- Crosses the belly of a small aircraft: a tray of circuit boards rests on it, and the belly hatch is screwed up against it.
- Datum: underside of the tray, on the centre line; heights run downwards.
- Side frames: 3 mm thick, inner faces 86 mm apart, each with a 5.3 mm hole at 8 mm.
- The tray is 3 mm thick. Two 2.9 × 13 mm thread-forming screws, 20 mm either side of centre, come from below and grip 7 mm high cleats above it.
- Hatch: upper face at 23.7 mm, 3 mm thick, one M4 × 10 screw on the centre line, undone often.
- Two upright 1.5 mm plates on the hatch, 13 mm apart and astride that screw, bear upwards on this part at 16 mm.
- Worst load: 210 N upwards at the middle, in a landing.
- 60 a year.

Pegs, a boss and stepped screw holes in one small piece suit sintered nylon, which needs no mould for 60 a year.

The beam is 16 mm high, so it fills the space between tray and upright plates. A 12 mm boss passes between the plates and stops the hatch at its height. Its 5 mm bore takes a brass M4 insert, since the screw is undone often. Pegs 5 mm thick enter the frames.

Pockets from above leave a trough with 2 mm walls, ends and floor, solid only at the screws. Beside the boss the moment is 105 N × 37 mm = 3.9 N m, about 18 MPa at the rim, against roughly 48 MPa for the nylon.

The tray screws' heads sink to a seat 3.5 mm thick. With the 3 mm tray, that leaves 6.5 mm of thread in the cleats.

The model, in CadQuery:

```python
"""Hatch beam. Pegged between the frames. The board tray lies on it, and its boss stops the belly hatch
when the gasket on the hatch's rim is squeezed to 2.2 mm.

z points up, and the tray's underside, the brief's datum, lies at z = -112.
"""

import cadquery as cq

PLY = 3
BELLY_Z = -134
SILL_Z = BELLY_Z + 0.5  # underside of the belly's skin round the hatch, where the gasket seats
GASKET_GAP = 2.2
PAD_Z = SILL_Z - GASKET_GAP - PLY
BELLY_BOSS = 12
FRAME_X = 43
FRAME_Z = (-128, -32)
BOARD_TRAY_Z = -112
CLEAT_PITCH = 40
CLEAT_SEAT = 3.5


def level(z):
    return cq.Workplane("XY", origin=(0, 0, z))


def from_below(z):
    return cq.Workplane(cq.Plane(origin=(0, 0, z), xDir=(1, 0, 0), normal=(0, 0, -1)))


low, top = FRAME_Z[0], BOARD_TRAY_Z
posts = [(CLEAT_PITCH / 2, 0), (-CLEAT_PITCH / 2, 0)]

beam = level(low).rect(2 * FRAME_X, 14).extrude(top - low)
pegs = cq.Workplane("YZ", origin=(0, 0, (low + top) / 2)).circle(5 / 2).extrude(FRAME_X + PLY, both=True)
beam = beam.union(pegs)

for x0, x1 in ((6, CLEAT_PITCH / 2 - 5), (CLEAT_PITCH / 2 + 5, FRAME_X - 2)):
    x = (x0 + x1) / 2
    pockets = (
        level(low + 2)
        .pushPoints([(-x, 0), (x, 0)])
        .rect(x1 - x0, 10)
        .extrude(top - low)
        .edges("|Z")
        .fillet(2)
    )
    beam = beam.cut(pockets)

beam = beam.union(level(PAD_Z + PLY).circle(BELLY_BOSS / 2).extrude(low - PAD_Z - PLY))

result = (
    beam.copyWorkplane(from_below(PAD_Z + PLY))
    .pushPoints([(0, 0)])
    .hole(5)
    .copyWorkplane(from_below(low))
    .pushPoints(posts)
    .cboreHole(3.4, 6.4, top - low - CLEAT_SEAT)
)
```
